- A spur wheel in the third of four reductions of a small gearmotor; this mesh reduces 2.5:1.
- Datum: the end face of the gear behind it on the same pin, z = 0. The wheel's back runs against that face with 0.15 mm of play.
- Driving pinion: 12 teeth, module 0.5, 20°, shift +0.4, on a parallel axis 10.5 mm away. Its teeth span z = -0.45 to 4.6.
- Next pinion: it carries this wheel on a knurled neck, 5.04 mm across, entering from the front, and takes all its torque.
- A larger gear overlaps the wheel in front, from z = 4.75.
- Torque: 0.17 N m lasting, 0.73 N m with the motor stalled.
- Runs in grease.
- 8,000 a year.

A 2.5:1 reduction from 12 teeth gives 30. A shift of -0.4 balances the pinion's +0.4, so the axes stay at 10.5 mm. The tip circle is then 15.6 mm.

The face is 4 mm, which uses the axial room and leaves 0.6 mm to the gear in front. At a stall the tooth force is 0.73/0.0075 = 97 N. With a form factor of 0.3, the root sees 97/(4 x 0.5 x 0.3) = 160 MPa. The flanks see far more. The force square to them is 97/cos 20° = 104 N, and their relative radius at the pitch point is 0.73 mm, so steel on steel they press at √(104 x 113000/(π x 4 x 0.73)) = 1130 MPa.

42CrMo4 bears both without hardening after the teeth are cut, so they keep their hobbed shape, but the bar must be bought quenched and tempered, to about 300 HB. With a yield point of 750 MPa, its flanks take some 1.67 x 750 = 1250 MPa before they yield; those of annealed bar would dent. The lasting torque presses them at 545 MPa, under the 700 MPa or so that they endure. The blank is turned and reamed, then hobbed. The teeth are thinned by 0.02 mm for running clearance.

The 5.00 mm bore presses on the knurl by 0.04 mm, which carries the torque with no key. A 0.3 mm lead-in on the front face guides the neck. The wheel stays a plain disc, since at this size a recess would save almost nothing.

The model, in build123d:

```python
"""Third wheel. Its back is z = 0 here, 0.15 mm in front of the brief's datum."""

from functools import cache
from math import acos, cos, degrees, pi, radians, sin, tan
from build123d import *

LEAD_IN = 0.3
MESHES = [(10, 28), (12, 30), (12, 30), (12, 34)]
MODULES, SHIFTS = [0.5, 0.5, 0.5, 0.6], [0.3, 0.4, 0.4, 0.3]
FACES = [2, 2.2, 4, 6.2]
PRESSURE_ANGLE, THINNING = 20, 0.02
WHEEL_BORE_D = 5


def polar(radius, angle, about=(0, 0)):
    return (about[0] + radius * cos(radians(angle)), about[1] + radius * sin(radians(angle)))


def turned(section, mode=Mode.ADD, at=(0, 0)):
    """Revolves a (radius, z) section about the upright through at, into the part being built."""
    with BuildSketch(Plane(origin=(*at, 0), x_dir=(1, 0, 0), z_dir=(0, -1, 0))) as sketch:
        Polygon(*section, align=None)
    return revolve(sketch.sketch, Axis((*at, 0), (0, 0, 1)), mode=mode)


def bore(at, z0, z1, d, lead=LEAD_IN):
    """A through hole with a lead-in at its mouth z0."""
    way = 1 if z1 > z0 else -1
    turned([(0, z0), (d / 2 + lead, z0), (d / 2, z0 + way * lead), (d / 2, z1), (0, z1)], Mode.SUBTRACT, at)


@cache
def gear_outline(teeth, module, shift):
    """Involute teeth, the first on +x."""
    pitch_r, angle = module * teeth / 2, radians(PRESSURE_ANGLE)
    base_r, root_r, tip_r = pitch_r * cos(angle), pitch_r + module * (shift - 1.25), pitch_r + module * (shift + 1)
    thickness = module * (pi / 2 + 2 * shift * tan(angle)) - THINNING

    def half_tooth(r):
        roll = acos(min(base_r / r, 1))
        return degrees(thickness / (2 * pitch_r) + tan(angle) - angle - tan(roll) + roll)

    flank = [(r, half_tooth(r)) for r in (root_r + (tip_r - root_r) * k / 5 for k in range(6))]
    with BuildSketch() as outline:
        with BuildLine():
            for k in range(teeth):
                middle, following = k * 360 / teeth, (k + 1) * 360 / teeth
                rising = Spline([polar(r, middle - a) for r, a in flank])
                falling = Spline([polar(r, middle + a) for r, a in flank[::-1]])
                RadiusArc(rising @ 1, falling @ 0, -tip_r)
                RadiusArc(falling @ 1, polar(root_r, following - flank[0][1]), -root_r)
        make_face()
    return outline.sketch


def wheel_outline(stage):
    return gear_outline(MESHES[stage][1], MODULES[stage], -SHIFTS[stage])


stage = 2
bore_d = WHEEL_BORE_D

with BuildPart() as wheel:
    extrude(wheel_outline(stage), amount=FACES[stage])
    bore((0, 0), FACES[stage], 0, bore_d)

result = wheel.part
```
